A contactless charging receiver hangs on the outside of our boat's stern wall, and the joint has to keep out hose water. The wall is only 2 mm aluminium. Give it what it needs on the inside.

From the receiver's centre: its base is 170 wide and 120 high, with M5 threads at 70 to each side and 45 up and down. A 20 mm stub with the lead comes through the middle. Between receiver and wall lies a 6 mm sponge gasket of the same outline, open over 120 x 70. Sleeves at the screws stop it at 4, and each screw then pulls with 150 N. The receiver weighs 1.1 kg.

Inside, there is a floor 98 below the centre and a roof 80 above it. The space is dry. 100 a year.

The seal leaks wherever the wall bows away from the sponge by more than its 2 mm of squeeze. The longest stretch between screws is 140. Four screws at 150 N, spread over the 460 mm line that joins them, press with 1.3 N/mm.

Treat a 25 mm strip of wall as a beam on two screws. At 2 mm thick it would bow by over 5 mm. That overstates it, since the rest of the wall helps, but it is far too much. A 6 mm plate on its own bows by 0.2.

So the part is a flat 6 mm plate of 5052, laser-cut and welded to the inside of the wall. It covers the gasket's whole outline, 170 x 120 with corners of 10, and fits between floor and roof. Four 5.5 holes pass the M5 screws, and a 22.5 hole in the middle lets the stub through. It is left unpainted.

The part in CadQuery (millimetres):

```python
"""Charger backing."""

import cadquery as cq

DOUBLER = 6
CLEAR = {3: 3.4, 4: 4.5, 5: 5.5, 6: 6.6, 8: 9}  # ISO 273 medium
CHARGER = (170, 120, 25)
CHARGER_HOLES = (140, 90)
CHARGER_R = 10
PANEL_HOLE = 22.5


result = (
    cq.Workplane("XY")
    .rect(*CHARGER[:2])
    .extrude(DOUBLER)
    .edges("|Z")
    .fillet(CHARGER_R)
    .faces(">Z")
    .workplane(origin=(0, 0, DOUBLER))
    .rarray(*CHARGER_HOLES, 2, 2)
    .hole(CLEAR[5])
    .faces(">Z")
    .workplane(origin=(0, 0, DOUBLER))
    .hole(PANEL_HOLE)
)
```
